The battery of our floating toy slides in and out through a window in the stern, just above the waterline. Keep splashes and small waves from getting in around it.

Measured from the middle of the window, on the outer face of the wall:
- window: 29.1 x 12.3 mm, corners 2.6 mm, in ABS 0.6 mm thick
- battery case: 27.1 x 10.3 mm, corners 1.6 mm, smooth, centred in the window, its axis 2° off square to the wall

The case is pulled out and pushed back at every charge, several hundred times in the toy's life. That must not drag your part out of the window or add much to the pull, which is limited to 20 N with 15 N already planned for in total. It should go in by hand without glue. We buy for 50,000 craft a year, one in each.

There is 1 mm between case and window all round. A soft ring that fills it has to hold on to the wall and slide on the case. Self-lubricating silicone of 20 Shore A, of the kind used for connector seals, stays springy when wet and can be squeezed in at its bead, both on leaving the mould and on entering the window.

Outside the wall is a flange, 0.8 mm wider than the window on each side and 0.9 mm thick. Inside is a bead 0.6 mm wider, with a tapered lead-in. The neck between them is 0.1 mm tight in the window, so the wall is gripped from both sides and the case can't drag the ring either way.

The bore narrows to a single crest and opens again toward both ends, so only a narrow band touches the case, which takes up the 2°. At the crest the ring is 1.3 mm thick when free and is squeezed to 1.0 mm, by 23%.

The silicone is this soft, and oiled from within, so that the ring doesn't drag too hard on the case. Plain silicone of 50 Shore A has a modulus of about 2.5 MPa, so over the wall's 0.6 mm and 72 mm round the case it would press with 2.5 x 0.23 x 0.6 x 72 = 25 N. Dry, with a friction coefficient of 0.5 or more, that would add at least 12 N to the pull, where 5 N is left. At 20 Shore A the modulus is about 0.73 MPa and the ring presses with 7.3 N. The oil that seeps out of it brings the coefficient down to about 0.3, so it drags by 2.2 N.

Rubber squeezed this far, with no room to spread along the wall, can press about twice as hard as this plain sum. The drag is then 4.4 N and the whole pull 19.4 N, still under 20 N. At 30 Shore A, with 1.15 MPa, the drag could reach nearly 7 N, which is too much.

The model, in CadQuery:

```python
"""Pack seal. Self-lubricating silicone, 20 Shore A, drawn free; z = 0 is the transom's face."""

import cadquery as cq

WALL = 0.6
PACK_WALL = 0.75
CELL_W = 25
CELL_T = 8
CELL_SWELL = 0.8
PACK_R = 1.6
PACK_W = CELL_W + 0.6 + 2 * PACK_WALL
PACK_H = CELL_T + CELL_SWELL + 2 * PACK_WALL
WINDOW_GAP = 1
SEAL_OUTSIDE = [(-1.9, -0.1), (-1.1, 0.6), (-0.75, 0.6), (-WALL - 0.02, 0.1), (0, 0.1)]  # lead-in, bead, and a neck that is tight in the window
SEAL_BORE = [(-1.9, -0.75), (-0.4, -WINDOW_GAP - 0.2), (0, -WINDOW_GAP - 0.2), (0.9, -0.5)]  # its crest is squeezed by 23%
SEAL_FLANGE = 0.8


def window_plan(z, beyond):
    grow = WINDOW_GAP + beyond
    plan = cq.Sketch().rect(PACK_W + 2 * grow, PACK_H + 2 * grow).vertices().fillet(PACK_R + grow).reset()
    return plan.moved(cq.Location((0, 0, z)))


outside = cq.Workplane("XY").placeSketch(*[window_plan(*row) for row in SEAL_OUTSIDE]).loft(ruled=True)
flange = cq.Workplane("XY").placeSketch(window_plan(0, SEAL_FLANGE)).extrude(SEAL_BORE[-1][0])
bore = cq.Workplane("XY").placeSketch(*[window_plan(*row) for row in SEAL_BORE]).loft(ruled=True)

result = outside.union(flange).cut(bore)
```
